- Front half of a toy-sized robot's left upper arm. It carries the elbow drive and forms half of a shoulder hinge that is set by hand.
- Origin: shoulder centre; x outward, z up the arm, front -y; mm. The rear half meets it at y = 0.
- Shoulder stub: a disc 13 across and 4 thick, centred on the origin, bore 5.25 along y. Its neck, 6.4 high and 4 thick, leaves toward the body. The arm swings from 15 to 70° outward about y.
- Rear half: presses the disc forward; has a 5.1 socket on the hinge axis and screw seats there and at (1.4, -16.3).
- Elbow axis: along x at z = -33.5. Servo case x -5.4 to 8.1, z -37.5 to -21.5, 8 thick, with a 6 mm neck outward; a 3 mm idler pin inward.
- Loads: 0.8 N m sideways against the hinge's end; 0.09 N m at the elbow.
- White, unpainted, no screws visible in front. 3,000 a year.

The hinge decides the inside. A post, 4.9 mm at its tip, rises through the disc's bore and on into the rear half's socket, so the pivot is held at both ends. In front of the disc stands a cross of 1.2 mm ribs, 2.02 mm from the parting, for the disc to slide on. The post is bored with a blind pilot, so the clamping screw comes from behind.

A fan-shaped slot in the ball lets the stub's neck swing, and its edges are the stops. They meet the neck 10.9 mm along it from the axis, so at 0.8 N m they see 0.8 / 0.0109 = 73 N, spread with the rear half over 4 × 1.6 mm: 11 MPa, which ABS bears.

The outside is a ball of 12.2 mm radius, running through a sleeve into a closed barrel of 7.8 mm radius round the elbow. Two ribs, 0.04 mm proud of the servo's side, clamp it when the halves close. All of this draws forward from one parting, so it is injection moulded in ABS, with walls of 1.6 mm, and 1.3 mm round the elbow.

CAD program (build123d, mm):

```python
"""Left upper arm front."""

import math
from functools import cache
from build123d import *

ADD, CUT, KEEP = Mode.ADD, Mode.SUBTRACT, Mode.INTERSECT
FRONT, BACK = -1, 1  # the two halves of a link part at y = 0
DRAFT = 0.6  # degrees, on ribs, bosses and rims
SKIN_DRAFT = 1.5  # degrees, where a skin meets the parting
WALL = 1.6  # limbs
RIB = 1.2
FIT = 0.1  # a side, round what lies in a pocket
LEAD_IN = 0.4  # at the mouths of pockets and bores
BITE = 0.04  # a side, by which the clamping ribs grip the servo
GAP = 0.3  # between links that move
PILOT_D, PILOT_DEEP, PILOT_DRAFT, CLEAR_D = 1.7, 6.5, 0.7, 2.3  # the pilots taper to 1.49 in the screw boss and 1.33 in the post
BOSS_D, WELL_D, TUBE_D, SEAT = 4.2, 4.4, 6.6, 1.5
SPIGOT_D, SPIGOT_H = 3.8, 1.2  # each front boss enters the back half's tube and locates it
SCREW_Y = SPIGOT_H + FIT + SEAT  # the heads' seat behind the parting
SERVO_T = 8.0
NANO_L, NANO_H, NANO_NOSE, NANO_NECK, NANO_NECK_D = 16.0, 13.5, 4.0, 2.3, 6.0  # elbow servo
PIN_D = 3.0
SPREAD_RANGE = (15.0, 70.0)
ELBOW_Z = -33.5  # from the shoulder, along the arm
BALL_R, BALL_DROP = 12.2, 14.3  # the shoulder is a sphere above and an egg below
SLEEVE = [(-32, -10.3, 12.4, 9.3, 2.4), (-23, -10.3, 12.6, 9.4, 2.4), (-16, -9.4, 12.3, 9.6, 2.3), (-10, -8.2, 11.8, 9.9, 2.2), (-5, -7, 11.3, 9.9, 2.2)]
SLEEVE_ENDS = [(-14, -12.6), (-14, -29.6), (14, -26.9), (14, -6.9)]
ELBOW_BARREL = (-9.0, 10.3, 7.8, 3.4)  # x0, x1, radius, edge radius
NANO_TOP = ELBOW_BARREL[1] + 0.1 - NANO_NECK  # the elbow servo's case top, along x
DISC_T = 4.0
STUB_NECK = 6.4
PIVOT_D = 5.0
RING_GAP = 1.15
UPPER_ARM_SCREWS = [(1.4, -16.3)]
SHOULDER_RING = (7.0, 1.5)


def slope(degrees):
    return math.tan(math.radians(degrees))


def turned(x, z, degrees):
    c, s = math.cos(math.radians(degrees)), math.sin(math.radians(degrees))
    return x * c - z * s, x * s + z * c


def rect(x0, x1, z0, z1, r=0):
    return [(x0, z0, r), (x1, z0, r), (x1, z1, r), (x0, z1, r)]


def grown(points, by):
    """A closed run of points, each moved outward."""
    run = [Vector(p[0], p[1]) for p in points]
    hand = math.copysign(1, sum(a.cross(b).Z for a, b in zip(run, run[1:] + run[:1])))
    out = []
    for a, b, c in zip(run[-1:] + run[:-1], run, run[1:] + run[:1]):
        m, n = (Vector(d.Y, -d.X).normalized() * hand for d in (b - a, c - b))
        out.append(b + (m + n) * (by / (1 + m.dot(n))))
    return out


def contour(outline, grow=0.0):
    """A face in XY. The outline lists corners (x, y) or (x, y, radius); a list among them is a spline from corner to corner, a list alone a closed one."""
    flat = [(p, isinstance(item, list)) for item in outline for p in (item if isinstance(item, list) else [item])]
    points = grown([p for p, _ in flat], grow)
    corners = [k for k, (_, smooth) in enumerate(flat) if not smooth]
    if not corners:
        return Face(Wire([Edge.make_spline(points, periodic=True)]))
    runs = [(points + points)[a:b + 1] for a, b in zip(corners, corners[1:] + [corners[0] + len(points)])]
    face = Face(Wire([Edge.make_line(*run) if len(run) == 2 else Edge.make_spline(run) for run in runs]))
    for k in corners:
        if len(flat[k][0]) > 2 and flat[k][0][2]:
            face = face.fillet_2d(flat[k][0][2], [face.vertices().sort_by_distance(points[k])[0]])
    return face


def across(y):
    """The front view's plane, at depth y."""
    return Plane.XZ.offset(-y)


def slab(outline, y0, y1, draft=DRAFT, mode=ADD, grow=0.0, on=across):
    """An outline drawn from y0, where it has its size, to y1. It narrows by the draft, or widens by a negative one."""
    ends = [on(y0) * contour(outline, grow), on(y1) * contour(outline, grow - slope(draft) * abs(y1 - y0))]
    loft(ends, ruled=True, mode=mode)


def post(x, z, d, y0, y1, draft=DRAFT, mode=ADD, on=across):
    """A round boss or hole from y0, where it has its size, to y1."""
    a, b = (on(y).from_local_coords((x, z)) for y in (y0, y1))
    far, plane = d / 2 - slope(draft) * abs(y1 - y0), Plane(a, z_dir=b - a)
    add(Solid.make_cone(d / 2, far, abs(y1 - y0), plane) if draft else Solid.make_cylinder(d / 2, abs(y1 - y0), plane), mode=mode)


def beside(x):
    """The side view's plane, at x."""
    return Plane.YZ.offset(x)


def barrel(d, x0, x1, z, mode=ADD, y=0.0):
    """A plain cylinder along x."""
    post(y, z, d, x0, x1, 0, mode, beside)


def spun(outline, axis, side=0, mode=ADD, at=(0, 0, 0)):
    """An outline in the front view's plane, revolved about a line through at: all round, or through one half only."""
    face = Pos(at) * (across(0) * contour(outline))
    way = axis.direction.cross(face.center() - Vector(at)).Y * side
    revolve(face, Axis(at, axis.direction * (-1 if way < 0 else 1)), 180 if side else 360, mode=mode)


def bulge(n, count):
    """Points (across, high) at even steps along a quarter of a unit superellipse, from its side to its crown."""
    fine = [(math.cos(t) ** (2 / n), math.sin(t) ** (2 / n)) for t in (k * math.pi / 800 for k in range(400))] + [(0, 1)]
    run = [0]
    for a, b in zip(fine, fine[1:]):
        run.append(run[-1] + math.dist(a, b))
    out = []
    for k in range(count):
        s = run[-1] * k / count
        i = max(j for j, r in enumerate(run) if r <= s)
        t = (s - run[i]) / (run[i + 1] - run[i])
        out.append(tuple(p + (q - p) * t for p, q in zip(fine[i], fine[i + 1])))
    return out + [(0, 1)]


def steady(rows, count=14):
    """Rows at even steps, on curves that pass through the given ones and never overshoot them."""
    steps = [math.hypot(b[0] - a[0], max(abs(v - u) for u, v in zip(a[1:4], b[1:4]))) for a, b in zip(rows, rows[1:])]
    rates = [[(v - u) / h for u, v in zip(a, b)] for a, b, h in zip(rows, rows[1:], steps)]
    slopes = [rates[0], *([2 * p * q / (p + q) if p * q > 0 else 0 for p, q in zip(a, b)] for a, b in zip(rates, rates[1:])), rates[-1]]
    out = []
    for i in range(count):
        s, k = i * sum(steps) / (count - 1), 0
        while k < len(steps) - 1 and s > steps[k]:
            s, k = s - steps[k], k + 1
        t, h = s / steps[k], steps[k]
        out.append([(1 + 2 * t) * (1 - t) ** 2 * a + t * (1 - t) ** 2 * h * p + t * t * (3 - 2 * t) * b + t * t * (t - 1) * h * q for a, b, p, q in zip(rows[k], rows[k + 1], slopes[k], slopes[k + 1])])
    return out


def hull(rows, side, wall=0.0, mode=ADD):
    """Half a limb, lofted up z through rows (z, x0, x1, depth, fullness); with a wall, the room in it. It starts a little past the parting."""
    past, sections = 1.0 if wall else 0.5, []
    for z, x0, x1, depth, n in steady(rows):
        half, high, lean = (x1 - x0) / 2 - wall, depth - wall + past, slope(SKIN_DRAFT)
        quarter = [((half - lean * high * b) * a, high * b - past) for a, b in bulge(n, 6)]
        points = [Vector((x0 + x1) / 2 + a, side * b, z) for a, b in quarter + [(-a, b) for a, b in quarter[-2::-1]]]
        step = (points[1] - points[0]).length
        arch = Edge.make_spline(points, [Vector(-lean, way * side, 0) * step for way in (1, -1)], parameters=list(range(13)), scale=False)
        sections.append(Wire([arch, Edge.make_line(points[-1], points[0])]))
    add(Solid.make_loft(sections), mode=mode)


def at_each(places):
    """A pattern of places (x, z), or (x, z, y), in the front view."""
    return Locations([(x, sum(y), z) for x, z, *y in places])


def screws_outside(places, side, reach):
    """On a half's form: spigots in front, wells down to the screws' seats behind."""
    with at_each(places):
        if side == FRONT:
            post(0, 0, SPIGOT_D, -0.5, SPIGOT_H)
        else:
            post(0, 0, WELL_D, SCREW_Y, reach, -DRAFT, CUT)


def screws_inside(places, side, reach):
    """In a half's room: bosses with pilots in front, tubes behind."""
    with BuildPart() as one:
        post(0, 0, BOSS_D if side == FRONT else TUBE_D, -2 * side, side * reach, -DRAFT)
    with BuildPart() as hole:
        if side == FRONT:
            post(0, 0, PILOT_D, 2, -PILOT_DEEP, PILOT_DRAFT)
        else:
            post(0, 0, SPIGOT_D + 0.1, SPIGOT_H + FIT, -0.5, -4)
            post(0, 0, CLEAR_D, 0, SCREW_Y + 0.5, 0)
    with at_each(places):
        add(one.part, mode=CUT)
        add(hole.part)


def rib(x0, x1, z0, z1, side, reach, start=-2.0, mode=CUT):
    """Inside a link's room: a rib from its wall to start, measured from the parting."""
    slab(rect(x0, x1, z0, z1), side * start, side * reach, -DRAFT, mode)


def pocket(x0, x1, z0, z1, side, deep, mode=ADD):
    """Inside a link's room: a pocket that opens at the parting."""
    slab(rect(x0, x1, z0, z1), side * deep, -side * 0.7, -DRAFT, mode)


def lead_in(x0, x1, z0, z1, side, mouth=0.0, mode=ADD):
    """The chamfer round the mouth of a pocket that is FIT larger than this outline."""
    slab(rect(x0, x1, z0, z1), mouth + side * (LEAD_IN + FIT), mouth - side * FIT, -45, mode)


def shell(form, room):
    """A moulding: its outer form, which the cavity gives, less its room, which the core gives."""
    with BuildPart() as half:
        add(form)
        add(room, mode=CUT)
    return half.part


def egg(wall):
    r, drop = BALL_R - wall, BALL_DROP - wall
    return [(0, r), [(r * math.sin(t), (r if t < math.pi / 2 else drop) * math.cos(t)) for t in (k * math.pi / 12 for k in range(1, 12))], (0, -drop)]


def elbow_barrel(side, wall):
    x0, x1, r, edge = ELBOW_BARREL
    spun([(x0 + wall, 0), (x1 - wall, 0), (x1 - wall - 0.2, r - wall, edge - wall), (x0 + wall + 0.2, r - wall, edge - wall)], Axis.X, side, at=(0, 0, ELBOW_Z))


def sleeve(side, wall):
    with BuildPart() as part:
        hull(SLEEVE, side, wall)
        slab(SLEEVE_ENDS, -side * bool(wall) * 0.8, side * 12, mode=KEEP, grow=-wall * 0.8)
    return part.part


def shoulder_slot():
    """The fan that the stub's neck sweeps in the ball; its two edges are the hinge's stops."""
    (low, high), half = (180 - a for a in SPREAD_RANGE), STUB_NECK / 2 + 0.03
    return [turned(0, half, low), turned(16, half, low), turned(19, 0, (low + high) / 2), turned(16, -half, high), turned(0, -half, high)]


@cache
def upper_arm_form(side):
    seat = DISC_T / 2 + RING_GAP + SCREW_Y
    with BuildPart() as form:
        spun(egg(0), Axis.Z, side)
        add(sleeve(side, 0))
        elbow_barrel(side, 0)
        screws_outside(UPPER_ARM_SCREWS, side, 14)
        if side == FRONT:
            post(0, 0, PIVOT_D + 1, -0.5, seat - SEAT - FIT)
        else:
            post(0, 0, WELL_D, seat, 14, -DRAFT, CUT)
    return form.part


@cache
def upper_arm_room(side):
    foot, tail, face = NANO_TOP - NANO_H, ELBOW_Z + NANO_L - NANO_NOSE, DISC_T / 2 + (0.02 if side == FRONT else RING_GAP)
    with BuildPart() as room:
        spun(egg(WALL), Axis.Z)
        add(sleeve(side, WALL))
        elbow_barrel(0, 1.3)
        pocket(-4.5, 6.5, -17, -5, side, 6.3)
        if side == FRONT:  # the stub's disc turns on a post, and is clamped between a cross of ribs and the O-ring under the back half's seat
            rib(-4.8, 4.8, -RIB / 2, RIB / 2, side, 14, face)
            rib(-RIB / 2, RIB / 2, -4.8, 4.8, side, 14, face)
            post(0, 0, PIVOT_D + 3, 0, 6, 0)
            post(0, 0, PIVOT_D - 0.1, 5, -14, -DRAFT, CUT)
            post(0, 0, PILOT_D, 5.5, -9.8, PILOT_DRAFT)
        else:
            post(0, 0, SHOULDER_RING[0] + 2 * SHOULDER_RING[1], face, 14, -DRAFT, CUT)
            post(0, 0, SHOULDER_RING[0] - 0.05, face - 0.6, face + 1, 0, CUT)  # centres the ring
            post(0, 0, PIVOT_D + 0.1, 0, face + SPIGOT_H + FIT, 0)
            post(0, 0, CLEAR_D, 0, 8, 0)
        with BuildPart(mode=Mode.PRIVATE) as slot:
            slab(shoulder_slot(), side * (DISC_T / 2 + (GAP if side == FRONT else 4.8)), -side * 0.7, -DRAFT)
            post(0, 0, 10.6, -8, 8, 0, CUT)
        add(slot.part)
        rib(-12, foot - 0.1, ELBOW_Z - 9, ELBOW_Z + 3, side, 12)
        rib(-12, 14, tail + 0.2, tail + 0.2 + RIB, side, 12)
        (x, z), half = UPPER_ARM_SCREWS[0], 1.5 if side == FRONT else 2.4
        rib(x - half, x + half, tail + 0.5, z, side, 12)
        screws_inside(UPPER_ARM_SCREWS, side, 12)
        pocket(foot - FIT, NANO_TOP + FIT, ELBOW_Z - 1.5, tail + FIT, side, SERVO_T / 2 + FIT)
        lead_in(foot, NANO_TOP, ELBOW_Z - NANO_NOSE, tail, side)
        spun([(foot - 0.2, 0), (NANO_TOP + 0.2, 0), (NANO_TOP + 0.15, NANO_NOSE + 0.15), (foot - 0.15, NANO_NOSE + 0.15)], Axis.X, at=(0, 0, ELBOW_Z))
        for x in (-3, 4.8):  # the two halves clamp the elbow servo between these
            rib(x, x + RIB, ELBOW_Z - 9, tail + 0.5, side, 12, SERVO_T / 2 - BITE)
        barrel(NANO_NECK_D + 0.06, NANO_TOP, 12, ELBOW_Z)
        barrel(PIN_D, -10, foot + 0.5, ELBOW_Z)
        if side == BACK:
            pocket(-6, -3.3, tail - 4, tail + 3, side, 6)  # way of the elbow servo's lead
    return room.part


@cache
def make_left_upper_arm_front():
    return shell(upper_arm_form(FRONT), upper_arm_room(FRONT))


result = make_left_upper_arm_front()
```
